- The fixed shaft inside a free-turning film roller. The roller turns on it; the shaft stands still.
- It spans two parallel faces 1,200 mm apart. An M10 screw comes through each face on the shaft's axis and reaches 20 mm past it.
- Two sealed ball bearings, 25 mm bore and 15 mm wide, sit with their middles 57.5 mm from the faces. Loose sleeves of 26 mm bore keep them there.
- The bearings must slide on by hand, as the load on their inner rings does not rotate.
- Load: 570 N in all, from film tension and the roller's weight, shared by the bearings.
- Tilt at a bearing: no more than 10 minutes of arc.
- Yearly need: 100.

Stiffness matters more than strength. With 285 N on each bearing, 57.5 mm from the ends, the stress is only about 11 MPa. The shaft bows between the bearings, though, and tilts them by 285 × 57.5 × 1,085 / (2 × 210,000 × 19,200) = 0.0022 rad, or 7.6 minutes. Its own weight adds up to 2.3 minutes, which just keeps within the 10. That is with free ends; the clamped faces help a little.

It is a plain bar 1,200 mm long, sawn from 1 inch C45 and ground to 24.965 mm. Zinc, 5 to 8 µm thick, brings it to about 24.98 mm, so the bearings slide on even if their bores are at the lower limit of 24.99 mm. There are no shoulders to turn, because the sleeves place the bearings. Each end is tapped M10, 24 mm deep, which leaves 4 mm beyond the screw's tip. Zinc plating keeps rust off the long stretch inside the roller.

The part in FreeCAD (millimetres):

```python
"""Idler shaft, along z from its middle: the two faces lie at z = -600 and 600. The bearings' inner rings stand still, and slide on."""

import FreeCAD as App
import Part
from FreeCAD import Vector

UP = Vector(0, 0, 1)
SIDES = (1, -1)
PITCH = {3: 0.5, 4: 0.7, 5: 0.8, 6: 1, 8: 1.25, 10: 1.5, 12: 1.75, 14: 2, 16: 2}
TAP_DRILL = {3: 2.5, 4: 3.3, 5: 4.2, 6: 5, 8: 6.8, 10: 8.5, 12: 10.2, 14: 12, 16: 14}
DRILL_POINT = 0.3  # 118 degree point, times the drill
INSIDE = 600
IDLER_SHAFT = 25


def tap(part, at, out, size, depth):
    """A metric thread; a blind one is drilled three pitches deeper."""
    core, floor = TAP_DRILL[size], depth + 3 * PITCH[size]
    part = part.cut(Part.makeCylinder(size / 2, depth, at, out * -1))
    part = part.cut(Part.makeCylinder(core / 2, floor, at, out * -1))
    return part.cut(Part.makeCone(core / 2, 0, DRILL_POINT * core, at - out * floor, out * -1))


p = Part.makeCylinder((IDLER_SHAFT - 0.02) / 2, 2 * INSIDE, Vector(0, 0, -INSIDE))
for side in SIDES:
    p = tap(p, Vector(0, 0, side * INSIDE), UP * side, 10, 24)

result = p
Part.show(result)
```
